- The visible front of a built-in grill; it carries the controls and covers the island's 775 mm wide opening. 2,000 a year.
- Datum: x from the middle, y from the rim's front (backwards positive), z from the underside.
- Above it the rim's lip ends at z = 236. Below it the drip tray's pull reaches z = 25. The body starts at y = 16.
- Four valve stems, 8 mm, at x = -240, 0, 120 and 240, z = 116. They can shift 0.75 mm at assembly.
- Round each stem sits an 80 mm ring, seated at y = -21, with M4 screws from the front at ±22 mm.
- Badge at x = -120, z = 116, with 3.1 mm studs at ±35 mm.
- Two 16 mm switches at x = 326 and 356, z = 132.
- Four snap-in LEDs for 5 mm holes must light the knobs and stay out of the rain.
- End plates are welded in at both sides.

This is a wide, thin face that people look at, so it is one sheet of 1.2 mm stainless 304, laser-cut, bent, then dressed after the end plates are welded in. At 810 mm it covers 17.5 mm of masonry on each side. It stands from z = 27 to 235, with 1 mm free under the rim and 2 mm over the tray's pull.

The top and bottom edges turn back 37 mm to the body. Two V grooves, 26 mm wide and 12 mm deep, run the full width and stiffen the face together with those edges. The upper groove also houses the LEDs: they sit in its upper flank, which faces forwards and 43° down, so they shine on the knobs and rain runs past.

The stems pass 14 mm holes with 3 mm all round, hidden behind the 66 mm knobs; the rings' own holes are 14 mm too. The rings' screws go into clinch nuts in 5.4 mm holes. The LED holes lie close between two bends and are drilled after bending.

The part in CadQuery (millimetres):

```python
"""Control panel."""

import cadquery as cq

T = 1.2
NUT_HOLE = 5.4
SIDES = (1, -1)
HALF = 405
BODY_FRONT = 16
ZONE_W = 240
GAS_Z = 116
KNOB_XS = (-ZONE_W, 0, ZONE_W / 2, ZONE_W)
PANEL_Y, PANEL_ZS, GROOVE_ZS, GROOVE_D, GROOVE_W = -21, (235, 27), (192, 56), 12, 13
PANEL = [(BODY_FRONT, PANEL_ZS[0]), (PANEL_Y, PANEL_ZS[0]),
         *[p for z in GROOVE_ZS for p in ((PANEL_Y, z + GROOVE_W), (PANEL_Y + GROOVE_D, z), (PANEL_Y, z - GROOVE_W))],
         (PANEL_Y, PANEL_ZS[1]), (BODY_FRONT, PANEL_ZS[1])]
PANEL_RADII = [5, 3, 2, 3, 3, 2, 3, 5]
LED_SEAT = cq.Plane((0, PANEL_Y + GROOVE_D / 2, GROOVE_ZS[0] + GROOVE_W / 2), (1, 0, 0), (0, -GROOVE_W, -GROOVE_D))
BEZEL_SCREW = 22
BADGE_X = -ZONE_W / 2
BADGE_STUD = 35
SWITCH_XS = (326, 356)
SWITCH_Z = 132


def inset(path, t):
    """The path moved to its left."""
    ways = [(cq.Vector(b) - cq.Vector(a)).normalized() for a, b in zip(path, path[1:])]
    left = [cq.Vector(-w.y, w.x) for w in (ways[0], *ways, ways[-1])]
    moved = [cq.Vector(p) + (a + b) * (t / (1 + a.dot(b))) for p, a, b in zip(path, left, left[1:])]
    return [(p.x, p.y) for p in moved]


def round_off(body, path, radii, t, back):
    """Rounds the corners along one face of a bent sheet; radii are the inner ones."""
    for a, b, c, r in zip(path, path[1:], path[2:], radii):
        turns_left = (cq.Vector(b) - cq.Vector(a)).cross(cq.Vector(c) - cq.Vector(b)).z > 0
        corner = cq.selectors.NearestToPointSelector((0, *b))
        body = body.edges("|X").edges(corner).fillet(r + t * (turns_left != back))
    return body


def fold(half, path, radii, t=T):
    """A bent sheet, symmetric about x = 0. The path is one face; the metal lies to its left."""
    back = inset(path, t)
    body = cq.Workplane("YZ").polyline([*path, *back[::-1]]).close().extrude(half, both=True)
    body = round_off(body, path, radii, t, False)
    return round_off(body, back, radii, t, True)


def pierce(body, plane, d, centres):
    """Holes through the sheet that lies at the plane."""
    return body.cut(cq.Workplane(plane).pushPoints(centres).circle(d / 2).extrude(3, both=True))


led_holes = True

front = cq.Plane.named("XZ", origin=(0, PANEL_Y, 0))

part = fold(HALF, PANEL, PANEL_RADII)
part = pierce(part, front, 14, [(x, GAS_Z) for x in KNOB_XS])
part = pierce(part, front, NUT_HOLE, [(x + s * BEZEL_SCREW, GAS_Z) for x in KNOB_XS for s in SIDES])
part = pierce(part, front, 3.4, [(BADGE_X + s * BADGE_STUD, GAS_Z) for s in SIDES])
part = pierce(part, front, 16.2, [(x, SWITCH_Z) for x in SWITCH_XS])
if led_holes:
    part = pierce(part, LED_SEAT, 5, [(x, 0) for x in KNOB_XS])

result = part
```
